- This part is the frictionless pivot from which the weighing lever of a 220 g laboratory balance hangs. 3,000 a year, one per balance.
- Datum: the pivot axis, at the balance's middle.
- Frame seats start 1 mm above the axis and lever seats 1 mm below it, all in one upright plane. Seats are centred 15 mm to each side.
- Each seat has two M2 threads, 2.75 mm either side of its centre and 3.5 mm from the axis. Bars 11 x 5 mm press on the seats.
- The lever's nose, 11 mm wide, passes through the plane in the middle, 1 to 6 mm below the axis. Fillets of 2 mm at its root make it 15 mm wide in the plane.
- Room: ears on the lever stand on the bars' side of the plane from 22.5 mm off the middle, and the 2 mm fillets at their roots start at 20.5 mm; a guide arm passes 8 mm above the axis.
- Swing: 0.26° each way, with as little return torque as possible.
- Pull from a full load: 2.16 + 0.36 = 2.5 N. In an overload the link pulls 17 N at 7 mm and a stop holds the lever at 66 mm, so 17 + 1.8 = 18.8 N.
- A magnet works nearby; 10 to 30 °C.

The lever must turn without friction or play, so it hangs on thin foil that bends. Beryllium copper is a strong spring material and is not magnetic. The laser cuts it flat, with the fume drawn off through a HEPA filter, because beryllium that is breathed in can cause lasting lung disease.

Both pivots are in one piece, so their necks lie on one line however the foil is clamped. The piece is an upside-down U: its legs stand 19 mm apart, which leaves the nose, 15 mm wide at its root, 2 mm free on each side.

Each leg is 11 mm wide under the clamps and narrows to 4 mm in the 2 mm gap between frame and lever. All bending happens there, on the axis. Rounded cuts form the necks, without sharp corners where a crack could start.

At 0.1 mm thick, the two necks carry the overload at 18.8 / (2 x 4 x 0.1) = 24 MPa. There is strength to spare, so stiffness decides the thickness: it grows with the cube, and 0.2 mm foil would resist the lever eight times as much.

The part in OpenSCAD (millimetres):

```openscad
// Pivot flexure, drawn flat: y is up, and the pivot axis is the line y = PIVOT_Z.

$fn = 96;

FOIL = 0.1;
BAND = 6;
LEVER_Z = 63;
LEVER_T = 5;
HEAD_Z = 70;
PIVOT_X = 15;
CLAMP = [11, 5];
CLAMP_X = 2.75;
LEVER_MID = LEVER_Z + LEVER_T / 2;
HEAD_MID = HEAD_Z + CLAMP[1] / 2;
PIVOT_Z = HEAD_Z - 1;
SIDES = [1, -1];

x = PIVOT_X;
h = CLAMP[0] / 2;

// A rectangle with rounded corners, from u0 to u1 and from v0 to v1.
module rect(u0, u1, v0, v1, r) {
    translate([u0 + r, v0 + r])
        offset(r = r)
            square([u1 - u0 - 2 * r, v1 - v0 - 2 * r]);
}

module centred(w, h, r, at = [0, 0]) {
    rect(at[0] - w / 2, at[0] + w / 2, at[1] - h / 2, at[1] + h / 2, r);
}

module clamp_holes(v) {
    for (u = [x, -x], s = SIDES)
        translate([u + s * CLAMP_X, v])
            circle(d = 2.2);
}

linear_extrude(FOIL)
    difference() {
        translate([-x - h, LEVER_Z])
            square([2 * (x + h), HEAD_Z + BAND - LEVER_Z]);

        // gap between the two legs, open at the bottom
        rect(-x + h, x - h, LEVER_Z - 2, HEAD_Z + 1.5, 0.5);

        // slots that leave a narrow neck at each pivot
        for (s = SIDES, e = SIDES)
            centred(2 * h - 4, 2, 0.9, [s * x + e * h, PIVOT_Z]);

        clamp_holes(LEVER_MID);
        clamp_holes(HEAD_MID);
    }
```
